- Carries a wire feeder, gas valve and wire inlet on a robot's elbow.
- Datum: centre of the elbow's flat pad, x forward, z up. The pad is about 200 mm long, with M8 threads at x ±70, y -24 and +30.
- Feeder, 3.5 kg: four insulating feet with M6 studs, 6 mm long, at x -112 and 22, y -34 and 41.
- The wire runs along x at y 20, z 100. Its inlet needs a 12.5 mm hole in a wall at about x -290.
- Gas valve below, at x -262, y 8 and 32, two M4 threads.
- A side guard is held by three M5 screws at x -195, -150 and -105, y -98.
- Leads come up from below round x -168, y -25; leave 60 x 80 mm for them.
- The wire conduit drags with up to 100 N.
- Spatter; hands reach in. 300 a year.

Everything sits on one level except the wire inlet, so a single plate with its tail bent up does the job. It is 6 mm S235, laser-cut, with one bend. The plate is 378 mm long, and the upright is 120 mm high and 60 mm wide, with the inlet hole at the wire's height.

Six millimetres gives the feeder's M6 studs a full thread. Feet and guard are tapped straight into the plate, with no nuts to reach behind. The outline widens to y -114 only where the guard stands, and narrows again to save mass on the arm. A window of 65 x 90 mm lets the leads through.

That window makes the weakest section, with 76 mm of width left. A downward pull of 100 N at the tail bends it at the window's front edge with 100 x 0.155 = 15.5 N m, or 34 MPa. The edges that hands meet are broken by 0.4 mm before painting. That alone would leave the upright's two top corners as square points that can scratch a hand, so they are rounded to a radius of 8 mm in the laser-cut outline, like the plate's front corners.

CAD program (FreeCAD, mm):

```python
"""Feeder bracket."""

import math
import FreeCAD as App
import Part
from FreeCAD import Vector


def grid(us, vs):
    return [(u, v) for u in us for v in vs]


def oblong(u0, u1, v0, v1, r=0):
    """An outline is a list of corners (u, v, radius), anticlockwise."""
    return [(u0, v0, r), (u1, v0, r), (u1, v1, r), (u0, v1, r)]


EDGE_BREAK = 0.4
CLEAR = {3: 3.4, 4: 4.5, 5: 5.5, 6: 6.6, 8: 9, 10: 11, 12: 13.5, 16: 18}
FEEDER_BOLTS = grid((-70, 70), (-24, 30))
BRACKET_THICK, BRACKET_TAIL, WIRE = 6, -290, (20, 100)
GUARD_SCREWS = grid((-195, -150, -105), (-98,))
FEEDER_FEET = grid((-112, 22), (-34, 41))
VALVE_SCREWS = grid((-262,), (8, 32))
UNION_THREADS = (20, 12)


def corners(outline):
    """Where each corner's radius begins, has its middle and ends; a sharp corner is one point."""
    for before, here, after in zip(outline[-1:] + outline[:-1], outline, outline[1:] + outline[:1]):
        p, r = Vector(here[0], here[1], 0), here[2]
        if not r:
            yield (p,)
            continue
        a = (Vector(before[0], before[1], 0) - p).normalize()
        b = (Vector(after[0], after[1], 0) - p).normalize()
        half = a.getAngle(b) / 2
        yield (p + a * (r / math.tan(half)),
               p + (a + b).normalize() * (r / math.sin(half) - r),
               p + b * (r / math.tan(half)))


def sketch(outline):
    bends, edges = list(corners(outline)), []
    for here, after in zip(bends, bends[1:] + bends[:1]):
        if len(here) == 3:
            edges.append(Part.Arc(*here).toShape())
        if (after[0] - here[-1]).Length > 1e-6:
            edges.append(Part.LineSegment(here[-1], after[0]).toShape())
    return Part.Face(Part.Wire(edges))


def prism(outline, start, end):
    """An outline extruded along Z."""
    face = sketch(outline)
    face.translate(Vector(0, 0, start))
    return face.extrude(Vector(0, 0, end - start))


# the bent sheet's section, in X and Z
FEEDER_BRACKET_FOLD = [(BRACKET_TAIL, 120, 0), (BRACKET_TAIL, 0, 2 * BRACKET_THICK), (100, 0, 0),
                       (100, BRACKET_THICK, 0), (BRACKET_TAIL + BRACKET_THICK, BRACKET_THICK, BRACKET_THICK),
                       (BRACKET_TAIL + BRACKET_THICK, 120, 0)]
FEEDER_BRACKET_HOLES = [(FEEDER_FEET, 6), (GUARD_SCREWS, 5), (VALVE_SCREWS, CLEAR[4])]
FEEDER_BRACKET_OUTLINE = [(-300, -8, 0), (-232, -8, 10), (-214, -114, 6), (-22, -114, 6), (0, -46, 10), (88, -46, 8), (88, 52, 8), (-300, 52, 0)]
FEEDER_BRACKET_WINDOW = oblong(-200, -135, -70, 20, 12)  # way for the feeder's leads
broken = True

section = sketch(FEEDER_BRACKET_FOLD)
section.Placement = App.Placement(Vector(0, 60, 0), App.Rotation(Vector(1, 0, 0), 90))
bracket = section.extrude(Vector(0, -180, 0))
bracket = bracket.common(prism(FEEDER_BRACKET_OUTLINE, -1, 130))

# the upright's top corners, which hands meet
top = [e for e in bracket.Edges if e.CenterOfMass.z > 119.9 and e.BoundBox.YLength < 1]
bracket = bracket.makeFillet(8, top)
bracket = bracket.cut(prism(FEEDER_BRACKET_WINDOW, -1, BRACKET_THICK + 1))

if broken:
    faces = sorted(bracket.Faces, key=lambda f: f.Area)[-4:]
    cylinders = [f for f in bracket.Faces if isinstance(f.Surface, Part.Cylinder)]
    bend = [e for f in sorted(cylinders, key=lambda f: f.Area)[-2:] for e in f.Edges]
    # the chamfer follows the tangent edges round the bend
    rims = [e for f in faces for e in f.Edges if not any(e.isSame(b) for b in bend)]
    bracket = bracket.makeChamfer(EDGE_BREAK, rims)

holes = [Part.makeCylinder(d / 2, BRACKET_THICK + 2, Vector(x, y, -1))
         for points, d in [(FEEDER_BOLTS, CLEAR[8])] + FEEDER_BRACKET_HOLES
         for x, y in points]
holes.append(Part.makeCylinder((UNION_THREADS[1] + 0.5) / 2, BRACKET_THICK + 2,
                               Vector(BRACKET_TAIL - 1, *WIRE), Vector(1, 0, 0)))
bracket = bracket.cut(holes)

result = bracket
Part.show(result)
```
